- The start lever of a lathe turns a rod along the bed. This cam on the rod works the forward or the reverse switch.
- Rod: 18 mm, plain and round here; it turns 15° each way from neutral.
- Datum: the rod's axis, 34 mm in front of the bed's face.
- Two plunger switches stand in that face, 11 mm above and 11 mm below the axis, both at the same place along the rod.
- Plungers are 6 mm thick with rounded tips. Free, they stand 10 mm out of the face; their stroke is 5 mm. The switch heads stand 3 mm out.
- In neutral neither may be pressed. At either end one must be pressed 3 mm or more, and not bottom.
- The cam's place along the rod is set at assembly.
- Some oil and chips; 300 a year.

One flat face can serve both switches. It stands 24 mm from the axis, where both free plungers just touch it. Turned 15°, one end of the face moves in and the other away. The contact then lies on the 2 mm corner radius, and presses its plunger about 3.6 mm: more than the 3 asked, with 1.4 mm of stroke left.

The face is 38 mm high, so it reaches 8 mm past each plunger's centre. In its end positions the cam stays about 3 mm clear of the switch heads.

It is cut from 10 mm S235 plate, which covers the 6 mm plungers with 2 mm to spare each side. The bore is reamed to 18 mm for the rod. An M6 set screw from the back holds the cam, and lets the fitter set neutral before tightening. The back corners are rounded to 16 mm. Blackening is enough finish in an oily place.

The model, in CadQuery:

```python
"""Start cam. Its flat face presses the forward or the backward switch."""

import cadquery as cq

START_D = 18
SWITCH_CAM_T = 10
START_CAM_FACE = 24

piece = (
    cq.Workplane("XY", origin=(-19, 0, 0))
    .box(START_CAM_FACE + 19, 38, SWITCH_CAM_T, centered=(False, True, False))
    .edges("|Z and <X")
    .fillet(16)
    .edges("|Z and >X")
    .fillet(2)
)
piece = piece.cut(cq.Workplane("XY").circle(START_D / 2).extrude(SWITCH_CAM_T))
piece = piece.cut(
    cq.Workplane("YZ", origin=(-19, 0, 0))
    .center(0, SWITCH_CAM_T / 2)
    .circle(6 / 2)
    .extrude(19)
)

result = piece
```
